Three of these spacers hold a motor plate parallel to the machine's main plate. Shafts run in bearings in both plates, so the spacers also decide whether those bearings line up.

Take the main plate's back face as zero. The motor plate's front face is at 72. Both plates are 10 mm aluminium with round seats, 10.0 across and 2 deep, facing each other. M5 screws come through both plates on the seats' axes. They reach 9 mm past the floor of the front seat and 8 mm past that of the rear one.

The motor plate weighs about 1.5 kg with its motor. With drive forces, allow 100 N sideways on the set of three; it may shift 0.05 mm at most. Wiring will be tied round some of the spacers. Each machine takes six, so 2,400 a year.

At 2,400 a year the post should need little more than its two ends machined. I use 10 mm bright bar to h9 in free-cutting steel and leave the middle as drawn. Each end finishes at 9.98 mm over 3 mm, so it slips into its 10 mm seat and centres there.

The length is 72 + 2 × 2 = 76 mm, so the ends bear on the seats' floors. That length must match within each set of three, because it sets the plates parallel.

Both ends are tapped M5, 12 mm deep, which takes the 9 mm of screw with room to spare. Chamfers of 0.5 mm help the ends into their seats.

With both ends clamped, 100 N on three posts shifts the plate 100 × 72³ / (3 × 12 × 210,000 × 491) = 0.01 mm. Zinc plating keeps off rust. At 5 to 8 µm thick it adds 0.010 to 0.016 mm to a diameter, most of the ends' 0.02 mm of play. So the ends are skimmed to 9.965 mm, and measure 9.98 mm once plated. Bar to h9 may be as thin as 9.964 mm; such an end is plated as drawn, and still fits.

The part in FreeCAD (millimetres):

```python
"""Post.

z = 0 is its front end, on the seat's floor, 2 mm inside the main plate's back face; z runs toward the motor plate.
MOTOR_PLATE_Y counts from the main plate's front face.
"""

import FreeCAD as App
import Part
from FreeCAD import Vector

SLIP = 0.02  # off the diameter of the post's ends, which slip into their seats
EDGE = 0.5  # chamfer on turned edges
PITCH = {3: 0.5, 4: 0.7, 5: 0.8, 6: 1, 8: 1.25}  # ISO 261 coarse
PLATE_T = 10
POST_D = 10
POST_THREAD = (5, 12)
MOTOR_PLATE_Y, POST_SEAT, POST_END = (82, 92), 2, 3  # the posts' seats line up the bearings of both plates
POST_L = MOTOR_PLATE_Y[0] - PLATE_T + 2 * POST_SEAT

up, down = Vector(0, 0, 1), Vector(0, 0, -1)


def turned(*steps):
    """Cylinders on the z axis, each as (diameter, from, to)."""
    cylinders = [Part.makeCylinder(diameter / 2, end - start, Vector(0, 0, start))
                 for diameter, start, end in steps]
    return cylinders[0].multiFuse(cylinders[1:]).removeSplitter()


def rims(part, diameter, *heights):
    """The circular edges of that diameter at those heights."""
    return [e for e in part.Edges
            if isinstance(e.Curve, Part.Circle)
            and abs(2 * e.Curve.Radius - diameter) < 1e-3
            and any(abs(e.Curve.Center.z - z) < 1e-3 for z in heights)]


def drill(part, places, diameter, depth):
    """Blind holes, each place as (point, outward direction)."""
    return part.cut([Part.makeCylinder(diameter / 2, depth, point, -outward)
                     for point, outward in places])


def tap(part, places, thread, depth):
    """Blind threads, the core hole three pitches deeper."""
    part = drill(part, places, thread, depth)
    return drill(part, places, thread - PITCH[thread], depth + 3 * PITCH[thread])


post = turned((POST_D - SLIP, 0, POST_L), (POST_D, POST_END, POST_L - POST_END))
post = post.makeChamfer(EDGE, rims(post, POST_D - SLIP, 0, POST_L))
post = tap(post, [(Vector(0, 0, 0), down), (Vector(0, 0, POST_L), up)], *POST_THREAD)

result = post
Part.show(result)
```
